The lifting carriage of a pallet crane has two box-shaped posts. This part closes a post on the side toward the load.

Datum: the post's lower corner on the mast side; x away from the mast, z up.
- The post's side walls meet your part at x = 0 to 12.7 and x = 146 to 152.4, over z = 0 to 1,370.
- A 152 square load arm is joined to its outside at z = 10 to 162. It brings up to 24 kN acting 950 away.
- Inside the post, two 9.53 diaphragms are welded to your part between the side walls, at z = 10 to 19.5 and 152.9 to 162.4. They carry the arm's bottom and top walls on through the post.
- A cross beam laps its outside at z = 703 to 855 and lifts with up to 25 kN.
- Two roller pins end in it, at x = 46, z = 502 and 1,112. Their 44 mm tails turn for adjustment, then an 80 washer outside and a 60 spacer inside clamp against it. Each brings 14.5 kN sideways.

Left and right posts should share one part. Quantity: 40 a year.

The walls and the post's height set the outline, 152.4 × 1,370. What is left to choose is the thickness and the fit of the pins.

I use 9.53 mm S355, the same as the wall of a 152 tube that can carry the arm's 23 kN m, so that arm and post are alike at the weld. The diaphragms behind it keep the pull and push of the arm's top and bottom walls from bending it. A pin's tail is chamfered and stops 2 short of the outer face, so about 6.5 of it bears. Under 14.5 kN that is only 14,500 / (44 × 6.5) = 51 MPa.

The pin holes are 44.3. That lets a pin turn while its roller is set, and the clamped washer then takes up the play. Around the holes the plate stays flat and plain for washer and spacer.

There are no other openings to interrupt the welds of arm and cross beam. The plate has no handed features: turned over, it fits the other post. It is laser cut with corners of 3 and painted after welding.

The part in FreeCAD (millimetres):

```python
"""Post back, drawn flat from the brief's datum: x as there, the post's height along y, the thickness along z."""

import FreeCAD as App
import Part
from FreeCAD import Vector

T10 = 9.53
BEAM_TUBE = 152.4
CARRIAGE_Z, POST_H, POST_IN, POST_W = 5760, 1370, 448, BEAM_TUBE
SIDE_ROLLER_Z = (6260, 6870)
SIDE_ROLLER_X = 494
THROW = 2
PIN_TAIL_D = 44
PIN_PLAY = 0.3
PIN_Z = tuple(z + THROW for z in SIDE_ROLLER_Z)


def block(x0, x1, y0, y1, z0, z1, r):
    box = Part.makeBox(x1 - x0, y1 - y0, z1 - z0, Vector(x0, y0, z0))
    corners = [e for e in box.Edges if e.BoundBox.ZLength > (z1 - z0) / 2]
    return box.makeFillet(r, corners)


def holes(d, points):
    """Through holes along z."""
    return [Part.makeCylinder(d / 2, T10 + 2, Vector(x, y, -1)) for x, y in points]


def post_plate(*rows):
    """With rows of holes, each (diameter, heights)."""
    part = block(0, POST_W, 0, POST_H, 0, T10, 3)
    for d, heights in rows:
        part = part.cut(holes(d, [(SIDE_ROLLER_X - POST_IN, z - CARRIAGE_Z) for z in heights]))
    return part


result = post_plate((PIN_TAIL_D + PIN_PLAY, PIN_Z))
Part.show(result)
```
